To count the volume delivered, a burette's circuit senses the angle of a disc that turns with the rack's pinion; 0.01 ml is 0.4° of its turn. The disc sits on the pinion's spindle, 7.5 to 7.6 mm thick there, against a 9.6 mm shoulder, and may shift 0.5 mm along the axle with it. From the axle's centre, the sensor's board is 17 mm in front, a plate 13.3 mm behind, and a turning hub of 4.8 mm radius has its centre 17.85 mm away; the space is dry but not sealed against vapour, there is no battery to feed a strong sensor current, and 3,000 discs are needed a year.

A permanent magnet gives its signal without using current. Ferrite is cheap and can't rust, and a plain ring is easily pressed and fired, then magnetised.

The diameter is 24 mm. That brings the rim to 5 mm from the board, yet leaves 1 mm to the hub and 1.3 mm to the plate. Six sectors round the rim are each π x 24 / 6 = 12.6 mm long, more than twice the gap, so their field still reaches the sensor. They give three signal cycles a turn, and 0.4° becomes 1.2° of a cycle. Whether the sensor resolves that has to be tested.

With 4 mm of thickness, the rim stays in front of the sensor when the spindle shifts by 0.5 mm.

The bore is 7.7 mm. It slips over the spindle with 0.1 to 0.2 mm to spare for glue, and the shoulder sets the disc square. Firing alone can leave the bore about 2%, or 0.15 mm, too small, and such a disc would jam short of the shoulder. So the order must ask for a bore ground after firing to 7.7 mm, with at most 0.05 mm more.

The part in build123d (millimetres):

```python
"""Encoder disc."""

from math import cos, radians, sin
from build123d import *

CUT = Mode.SUBTRACT
DISC_D = 24
DISC_BORE = 7.7
DISC_T = 4
d = DISC_D
wall = (DISC_D - DISC_BORE) / 2
length = DISC_T
mitre = 0

with BuildPart() as tube:
    with BuildSketch():
        Circle(d / 2)
        Circle(d / 2 - wall, mode=CUT)
    extrude(amount=length + (d if mitre else 0))
    if mitre:
        split(bisect_by=Plane((0, 0, length), z_dir=(-sin(radians(mitre)), 0, cos(radians(mitre)))), keep=Keep.BOTTOM)

result = tube.part
```
